- Closes the round service opening in a robot arm's column, in front of the shoulder drive's plugs.
- Datum: the flat seat in the column and the opening's axis.
- Recess down to the seat: 90 mm diameter. Opening through the seat: 84 mm, in a ledge 3 mm thick, with a 0.5 mm lead-in at 45°.
- The column's skin, supplied as a surface, lies 5 mm above the seat in the middle and falls to about 2 mm at the sides. The cap continues it.
- Cables lie 4 mm behind the seat.
- Splash water must stay out (IP54).
- A sudden stop of the arm pulls at the cap with about 2 N. Service staff take it off from the front; its face has to stay plain.
- 150 a year.

A plain face rules out screws, so the cap is pushed in and an O-ring both seals and holds it. A suction cup pulls it out.

The curved face and the small number don't pay for a mould; the cap is printed in PA12 powder and painted.

Its disc is 89.2 mm across, 0.4 mm clear of the recess all round. A spigot hangs through the opening with a groove 2.6 mm wide and 80.8 mm across its floor. That leaves 1.6 mm for a 2 mm cord, a squeeze of 20%. A bead 83.4 mm across keeps the ring on the spigot when the cap is pulled. The spigot ends 3.6 mm behind the seat, just short of the cables.

Behind, the disc is hollowed to leave 3 mm in the middle.

The part in CadQuery (millimetres):

```python
"""Shoulder cap, in the column's axes: the origin lies on the opening's axis, 58 mm behind the seat.
The cap's face looks to -y, and +z runs down the column."""

import math
import cadquery as cq

SHOULDER_Z = 315
BASE_SEAM, HUB_SEAM = 112, 5  # where each module's flange seats
HUB_R = 58
COLUMN_R = 59
COLUMN_ROWS = [(24, 0, 59, -63, -41, 0, 4.5, 2), (62, 0, 51, -63, -40, 10, 4.2, 2), (82, 0, 55, -61, -28, 40, 2.6, 2),
               (113, 0, COLUMN_R, -COLUMN_R, 0, COLUMN_R, 2, 2)]
COLUMN_FACET = [(0, -17), (74, -17), (143, 73), (190, 132)]
FACET_CROWN, DRAFT = 600, 0.028  # radius across a facet; slope of flat sides away from the parting
RIDGE, THROAT, EASE = 13, 18, 24  # how far the rounding reaches at a facet's ridge, at a barrel's root, and along a link
GASKET_FITTED = 1
LEDGE_W = 3
COVER_GAP = 0.4
COVER_CORD = 2
SPIGOT_WALL = 3
SPIGOT_BEAD = 1
GLAND, GLAND_W = 0.8, 1.3  # in cords: a still O-ring's height and its groove's width
COLUMN_END = SHOULDER_Z - BASE_SEAM


def circle(diameter, count, first=0):
    return [(diameter / 2 * math.cos(a), diameter / 2 * math.sin(a)) for a in (math.radians(first + 360 * k / count) for k in range(count))]


def blend(a, b, reach):
    """Two bodies as one, with a fillet between them."""
    near = max(reach - abs(a - b), 0)
    return min(a, b) - (near**3 / (6 * reach**2) if near else 0)


def trim(a, b, reach):
    """What two bodies share, with a rounded ridge."""
    return -blend(-a, -b, reach)


def along(rows, z):
    """The row at z: straight from one row to the next, eased at each."""
    values, slopes = rows[0][1:], [0] * len(rows[0][1:])
    for row, after in zip(rows, [*rows[1:], None]):
        if z < row[0] - EASE:
            break
        past = trim(z - row[0], 0, EASE)
        turned = [(b - a) / (after[0] - row[0]) for a, b in zip(row[1:], after[1:])] if after else [0] * len(slopes)
        values, slopes = [v + (new - old) * past for v, new, old in zip(values, turned, slopes)], turned
    return values


def draft(off):
    return DRAFT * (math.hypot(off, 2) - 2)


def limb(rows, x, y, z):
    """A body through its rows; behind the hub's axis it ends as a round puck."""
    middle, half, front, widest, back, full_front, full_back = along(rows, max(z, 0))
    deep, n = (widest - front, full_front) if y < widest else (back - widest, full_back)
    u = math.hypot(x - middle, min(z, 0)) / half + 1e-6
    v = (abs(y - widest) + draft(x) * min(n - 2, 1)) / deep
    size = (u**n + v**n) ** (1 / n)
    return (size - 1) / math.hypot((u / size) ** (n - 1) / half, (v / size) ** (n - 1) / deep)


def facet(line, y, z):
    """All that lies in front of a side view's line."""
    here, ahead = along(line, z)[0], along(line, z + 1)[0]
    return (y - here) / math.hypot(1, ahead - here)


def with_barrel(body, rows, x, y, z, radius, seam):
    """The body with a barrel that runs from the puck's widest line out to the seam."""
    out, t = math.hypot(x, z), min((y - rows[0][4]) / (seam - rows[0][4]), 1)
    across, beyond = out - rows[0][2] - (radius - rows[0][2]) * max(t, 0) + 8, -t * abs(seam - rows[0][4])
    barrel = math.hypot(max(across, 0), max(beyond, 0)) + min(max(across, beyond), 0) - 8
    return blend(body, barrel, (2 + THROAT * max(z / (out + 1e-6), 0) ** 2) * (1 - max(t, 0) ** 3) * min(out / radius, 1))


def column_shape(x, y, z):
    body = trim(limb(COLUMN_ROWS, x, y, z), x * x / (2 * FACET_CROWN) + draft(x) + facet(COLUMN_FACET, y, z), RIDGE)
    return with_barrel(body, COLUMN_ROWS, x, y, z, HUB_R, HUB_SEAM)


def stations(seam, throat, way, end, fan=32, step=6):
    """Section planes as (y, z, angle): they fan round the throat from the hub's seam, then run along the link."""
    count = round((end - throat) / step)
    past = [trim(k - fan, 0, 6) for k in range(fan + count + 1)]
    return [(seam, throat + (end - throat) * on / count, -90 + way * 90 * (k - on) / fan) for k, on in enumerate(past)]


def reach_out(shape, start, way, far=40.0):
    """How far it is from a point inside to the skin."""
    low, high = 0, 400
    outside = lambda t: shape(*(p + t * w for p, w in zip(start, way)))
    for _ in range(40):
        if abs(off := outside(far)) < 1e-4:
            break
        low, high = (far, high) if off < 0 else (low, far)
        slope = (outside(far + 0.01) - off) / 0.01
        far = far - off / slope if slope > 0.05 and low < far - off / slope < high else min((low + high) / 2, low + 20)
    return far


def skin_section(shape, y, z, angle, count=48):
    way = (0, math.cos(math.radians(angle)), math.sin(math.radians(angle)))
    middle = min(((x, y + s * way[1], z + s * way[2]) for s in range(-90 if abs(way[2]) < 0.05 else 10, 150, 10) for x in (0, -30)),
                 key=lambda p: shape(*p))
    halves, points, far = {}, [], 40.0
    for axis in ((1, 0, 0), way) * 3:
        a, b = (reach_out(shape, middle, [side * w for w in axis]) for side in (1, -1))
        middle, halves[axis] = [m + (a - b) / 2 * w for m, w in zip(middle, axis)], (a + b) / 2
    for v, u in circle(2, count):
        ray = cq.Vector(halves[1, 0, 0] * u, *(halves[way] * v * w for w in way[1:])).normalized()
        far = reach_out(shape, middle, ray.toTuple(), far)
        points.append(cq.Vector(*middle) + ray * far)
    run = lambda i: (points[(i + 1) % count] - points[i - 1]) * (2 / 3) - (points[(i + 2) % count] - points[i - 2]) * (1 / 12)
    part = count // 4
    return cq.Wire.assembleEdges([
        cq.Edge.makeSpline((points + points[:1])[i:i + part + 1], tangents=[run(i), run((i + part) % count)],
                           parameters=list(range(part + 1)), scale=False)
        for i in range(0, count, part)])


def skin():
    """The column's outer body."""
    planes = stations(HUB_SEAM, HUB_R + 8, -1, COLUMN_END)
    return cq.Workplane(obj=cq.Solid.makeLoft([skin_section(column_shape, *plane) for plane in planes]))


seat, radius = (0, -58, 0), 45
height = lambda x: reach_out(column_shape, (0, seat[1] + 8, x), (0, -1, 0), 12) - 8  # of the skin over the seat

# the cap, cut from the skin and hollowed
part = skin().intersect(cq.Workplane("XZ", origin=seat).circle(radius - COVER_GAP).extrude(20))
flat, hollow = max(height(radius * 0.6) - 3, 1.2), radius - LEDGE_W - SPIGOT_WALL - 0.5
part = part.cut(
    cq.Workplane("XY", origin=seat)
    .polyline([(0, 0), (hollow, 0), (hollow, -GASKET_FITTED), (radius * 1.1 / 2, -flat), (0, -flat)])
    .close()
    .revolve(360, (0, 0, 0), (0, 1, 0))
)

# the spigot hangs through the opening, with the O-ring's groove between the cover and a bead
groove = GLAND_W * COVER_CORD
bore = radius - LEDGE_W - SPIGOT_WALL
spigot = (
    cq.Workplane("XZ", origin=seat)
    .circle(radius - LEDGE_W - GLAND * COVER_CORD)
    .circle(bore)
    .extrude(-groove)
)
bead = (
    cq.Workplane("XZ", origin=seat)
    .workplane(offset=-groove)
    .circle(radius - LEDGE_W - 0.3)
    .circle(bore)
    .extrude(-SPIGOT_BEAD)
)

result = part.union(spigot.union(bead))
```
